Design the lower body plate of a six-legged desk robot, 300 a year. Datum: plate centre, claw toward -y.

- On top lie six 20.6 mm servo horns, at (±30, -52), (±50, 0) and (±30, 52). Each takes two 2 mm tapping screws from below on a 15 mm circle, at 45°, 90° and 135° from +x (front, middle, rear; mirrored on the -x side), and a centre screw with a 3.5 mm head.
- M2 posts: (±31.1, ±26.1), (0, -45.5), (0, -57). M2.5 posts: (±26.8, ±21.6).
- Claw pivots: 3.47 mm spigots through the plate at (±8.7, -45.5), closely located.
- Two 8 mm straps, at y = -11 and 24, go over a 34 mm wide battery and close under the plate.
- An opening jaw brings a 3.2 mm spacer's axis to within 12.5 mm of a front hip's centre.

One hip may push up with 2.3 N, and a stalled servo twists its horn with 0.2 N m.

Everything mounts on one plane, so a flat plate will do. I laser-cut it from 1 mm 6061-T6, which needs no tooling at 300 a year.

Each horn sits on a lobe of 10.5 mm radius, just over its own 10.3 mm. The front lobes are cut back to 9.6 mm on their outer side; on the jaw's side they keep 10.5 mm, which leaves 12.5 - 1.6 - 10.5 = 0.4 mm to the spacer. A 5 mm hole in each lobe lets the centre screw's head through. At stall the two horn screws take 0.2 / 0.015 = 13 N each, or 7 MPa on the hole's edge.

Windows lighten the plate. Those at the sides start 21.2 and 18 mm from the centre line, outside the battery, and take the straps. The webs round them are 10.9 mm wide: 2.3 N acting 19 mm beyond the body posts bends two of them to about 12 MPa.

An 18 mm wide nose runs forward to y = -60.8 to carry the front claw post. Only the two pivot holes are reamed, to 3.5 mm, for 0.03 mm of clearance.

The part in CadQuery (millimetres):

```python
"""Bottom plate."""

import math
import cadquery as cq

SHEET = 1.0
M2_CLEAR = 2.2
WASHER_D = 5.0
HORN_PCD = 15.0
FRONT_HIP, MID_HIP, REAR_HIP = (30.0, -52.0), (50.0, 0.0), (30.0, 52.0)
HIP_NEUTRAL = {FRONT_HIP: -45, MID_HIP: 0, REAR_HIP: 45}
LOBE_R, LOBE_RECESS_R, WAIST_R, WAIST_WEB = 10.5, 9.6, 19.5, 10.9
POST_AT, LUG_R = (31.1, 26.1), 2.6
BOARD_HOLE_AT, M25_CLEAR = (26.8, 21.6), 2.7
SPARE_D, SPARE_X, SPARE_YS, SPARE_END = 2.0, 16.6, (-21.4, 0.2, 33.6), 38.4
LONG_WINDOW = ((3.2, -13.5), (13.8, -18), (13.8, 18), (3.2, 13.5))
HEX_WINDOW = ((0, 18.8), (10, 22.5), (10, 33), (1.8, 36.3), (0, 35.4))
SIDE_WINDOW_X, REAR_WINDOW_X = 21.2, 18.0
BONE_Y, BONE_X, BONE_R = 44.9, 5.7, 1.9
TAIL_HOLE_Y, TAIL_HOLE_D, TAIL_Y = 51.7, 5.5, 58.3
NOSE_HOLE_Y = -47.2
CLAW_POST_YS = (-45.5, -57.0)
NOSE_W, NOSE_Y = 18.0, -60.8
JAW_PIVOT = (8.7, -45.5)
BUSH_SEAT = 3.5


def turned(point, angle):
    c, s = math.cos(math.radians(angle)), math.sin(math.radians(angle))
    return point[0] * c - point[1] * s, point[0] * s + point[1] * c


def polar(centre, radius, angle):
    x, y = turned((radius, 0), angle)
    return centre[0] + x, centre[1] + y


def bearing(a, b):
    return math.degrees(math.atan2(b[1] - a[1], b[0] - a[0]))


def meet(a, ra, b, rb, side):
    """The point ra from a and rb from b: left of the way from a to b for side 1, right for -1."""
    d = math.dist(a, b)
    return polar(a, ra, bearing(a, b) + side * math.degrees(math.acos((ra * ra + d * d - rb * rb) / (2 * ra * d))))


def both_sides(*points):
    return [(s * x, y) for x, y in points for s in ((1, -1) if x else (1,))]


def four_corners(point):
    return both_sides(point, (point[0], -point[1]))


def sheet_plane():
    """A workplane on the underside of the sheet."""
    return cq.Workplane("XY", origin=(0, 0, -SHEET / 2))


def outline(*nodes):
    """A sheet from corners (x, y) or (x, y, corner radius). A number between two corners is an arc's radius, positive if it turns left."""
    path = sheet_plane().moveTo(*nodes[0][:2])
    radius = None
    for node in (*nodes[1:], nodes[0]):
        if not isinstance(node, tuple):
            radius = node
        elif radius is None:
            path = path.lineTo(*node[:2])
        else:
            path = path.radiusArc(node[:2], -radius)
            radius = None
    sheet = path.close().extrude(SHEET)
    for node in nodes:
        if isinstance(node, tuple) and len(node) == 3:
            corner = cq.selectors.NearestToPointSelector((node[0], node[1], 0))
            sheet = sheet.edges("|Z").edges(corner).fillet(node[2])
    return sheet


def holes(part, diameter, points):
    """The part with through holes."""
    return part.faces(">Z").workplane(origin=(0, 0, 0)).pushPoints(points).hole(diameter)


def horn_holes(centre, angle):
    return [polar(centre, HORN_PCD / 2, angle + k) for k in (0, 180)]


WAIST = meet(FRONT_HIP, LOBE_R + WAIST_R, MID_HIP, LOBE_R + WAIST_R, -1)
REAR_WAIST = (WAIST[0], -WAIST[1])
HIPS = both_sides(*HIP_NEUTRAL)


def body_blank():
    """The plate without its nose and without the holes for hips and claw."""
    on_lobe = lambda hip, waist: polar(hip, LOBE_R, bearing(hip, waist))
    web = WAIST_R + WAIST_WEB
    blank = outline((0, -54), 11, (5, -52.8), (6.3, -53.4, 0.5), (14, -49.4, 4), (18.6, -51.8, 3), polar(FRONT_HIP, LOBE_R, 205), LOBE_R,
                    polar(FRONT_HIP, LOBE_R, -50), polar(FRONT_HIP, LOBE_RECESS_R, -47), LOBE_RECESS_R, polar(FRONT_HIP, LOBE_RECESS_R, 19),
                    polar(FRONT_HIP, LOBE_R, 22), LOBE_R, on_lobe(FRONT_HIP, WAIST), -WAIST_R, on_lobe(MID_HIP, WAIST), LOBE_R,
                    polar(MID_HIP, LOBE_R, 0), LOBE_R, on_lobe(MID_HIP, REAR_WAIST), -WAIST_R, on_lobe(REAR_HIP, REAR_WAIST), LOBE_R,
                    polar(REAR_HIP, LOBE_R, 60), LOBE_R, polar(REAR_HIP, LOBE_R, 155), (18.2, 53.4, 2), (13.2, 51.2, 3), (8, TAIL_Y, 1), (0, TAIL_Y))
    lugs = sheet_plane().pushPoints([POST_AT, (POST_AT[0], -POST_AT[1])]).circle(LUG_R).extrude(SHEET)
    blank = blank.union(lugs)
    blank = blank.cut(outline(*((x, y, 0.4) for x, y in LONG_WINDOW)))
    for end in (1, -1):
        blank = blank.cut(outline(*((x, end * y) for x, y in HEX_WINDOW)))
    blank = blank.cut(outline((SIDE_WINDOW_X, -18.6), polar(WAIST, web, 158), -web, polar(WAIST, web, 122), (34.3, 4.7, 0.4), (27.3, 10.7, 0.4), (SIDE_WINDOW_X, 5.5, 0.4)))
    blank = blank.cut(outline((REAR_WINDOW_X, 14.3, 0.4), polar(REAR_WAIST, web, 211), -web, polar(REAR_WAIST, web, 181.5), (REAR_WINDOW_X, 29.3, 0.4)))
    blank = blank.mirror("YZ", union=True)
    # bone-shaped slot and round hole in the tail
    right, left = (BONE_X, BONE_Y), (-BONE_X, BONE_Y)
    blank = blank.cut(outline(polar(right, BONE_R, -115), BONE_R, polar(right, BONE_R, 0), BONE_R, polar(right, BONE_R, 115), -16, polar(left, BONE_R, 65), BONE_R,
                              polar(left, BONE_R, 180), BONE_R, polar(left, BONE_R, -65), -16))
    blank = holes(blank, TAIL_HOLE_D, [(0, TAIL_HOLE_Y)])
    blank = holes(blank, SPARE_D, both_sides(*((SPARE_X, y) for y in SPARE_YS), (0, SPARE_END), (0, -SPARE_END)))
    blank = holes(blank, M2_CLEAR, four_corners(POST_AT))
    return holes(blank, M25_CLEAR, four_corners(BOARD_HOLE_AT))


LOBE_HOLES = both_sides(*(p for hip, angle in HIP_NEUTRAL.items() for p in horn_holes(hip, angle + 90)))


def make_bottom_plate():
    nose = outline((-NOSE_W / 2, NOSE_HOLE_Y), (-NOSE_W / 2, NOSE_Y, 5), (NOSE_W / 2, NOSE_Y, 5), (NOSE_W / 2, NOSE_HOLE_Y))
    plate = body_blank().union(nose)
    plate = holes(plate, WASHER_D, HIPS)  # for the horns' centre screws
    plate = holes(plate, M2_CLEAR, LOBE_HOLES + [(0, y) for y in CLAW_POST_YS])
    return holes(plate, BUSH_SEAT, both_sides(JAW_PIVOT))


result = make_bottom_plate()
```
